Four panel voltmeters sit one below another behind a cabinet door, 70.5 mm apart. Each needs a frame that finishes its window and keeps the meter in place sideways, since nothing else does.

Datum: middle of the door's cut-out, on the front face; x right, y up. The cut-out is 86 x 46 mm in 1.2 mm sheet. The meter's flat front measures 80 x 65 mm, with its middle at y -10. Two clamps, tightened by hand, press the meter toward the door from behind, with your part in between. The scale to be read lies within x ±31 and y -2 to 16, and people also look at it from the side.

On the door's back, studs with roots 5.5 mm wide stand at (±49, -10). The meters carry mains voltage, so the part must not feed a fire. The room reaches 40 °C. Plan for 6,000 a year.

Frame, seat and locator can be one moulding, and 6,000 a year pay for the mould. I chose flame-retardant ABS, because the part lies against a live meter.

The frame, 85 x 45 mm, comes through the cut-out from behind with 0.5 mm to spare all round, and stands 3 mm proud. A flange of 89 x 69.5 mm, 1.5 mm thick, is too large for the cut-out, so door and meter grip it and no screws are needed. It clears the next bezel by 1 mm and the stud roots by 1.7 mm.

Four ribs on the flange's back, 3 mm high, stand 0.4 mm off the meter's edges and locate it. Their root fillets are 0.4 mm too, so they don't lift the meter.

The window widens from 76 x 36 mm at the meter to 81 x 41 mm in front, which keeps the scale visible from the side. Frame and ribs taper by 1° away from the flange, so the mould opens in one straight pull.

CAD program (build123d, mm):

```python
"""Meter bezel. Comes through the door from behind; its flange is gripped between door and meter, and four ribs on it locate the meter."""

from build123d import *

SHEET = 1.21
DRAFT = 1
BEZEL_W, BEZEL_H, BEZEL_RIM, BEZEL_PROUD, BEZEL_FLANGE = 85, 45, 4.5, 3, 1.5
CUTOUT_PLAY, BEZEL_FILLET = 0.4, 0.5
FENCE_L, FENCE_T, FENCE_H = 10, 1, 3  # four ribs round the meter, behind the door
METER_W, METER_H, METER_DROP = 80, 65, 10  # the case's middle lies under the window's
METER_FACE = -SHEET - BEZEL_FLANGE
SIDES = (-1, 1)

with BuildPart() as bezel:
    with BuildSketch(Plane.XY.offset(METER_FACE)):
        with Locations((0, -METER_DROP)):
            RectangleRounded(BEZEL_W + 4, METER_H + 4.5, 2)
    extrude(amount=BEZEL_FLANGE)
    with BuildSketch(Plane.XY.offset(-SHEET)):
        Rectangle(BEZEL_W, BEZEL_H)
    extrude(amount=SHEET + BEZEL_PROUD, taper=DRAFT)
    fillet(bezel.faces().filter_by(Plane.XY).sort_by(Axis.Z)[1].inner_wires()[0].edges(), BEZEL_FILLET)
    for z, rim in ((METER_FACE, BEZEL_RIM), (BEZEL_PROUD, 2)):  # bevelled window
        with BuildSketch(Plane.XY.offset(z)):
            RectangleRounded(BEZEL_W - 2 * rim, BEZEL_H - 2 * rim, 2 * BEZEL_FILLET)
    loft(mode=Mode.SUBTRACT)
    with BuildSketch(Plane((0, -METER_DROP, METER_FACE))):
        with GridLocations(0, METER_H + 2 * CUTOUT_PLAY + FENCE_T, 1, 2):
            SlotOverall(FENCE_L, FENCE_T)
        with Locations(*[(s * (METER_W / 2 + CUTOUT_PLAY + FENCE_T / 2), FENCE_L - METER_H / 2) for s in SIDES]):
            SlotOverall(FENCE_L, FENCE_T, rotation=90)
    fence = extrude(amount=-FENCE_H, taper=DRAFT)
    roots = fence.edges().group_by(Axis.Z)[-1]
    fillet([bezel.edges().sort_by_distance(root @ 0.5)[0] for root in roots], CUTOUT_PLAY)

result = bezel.part
```
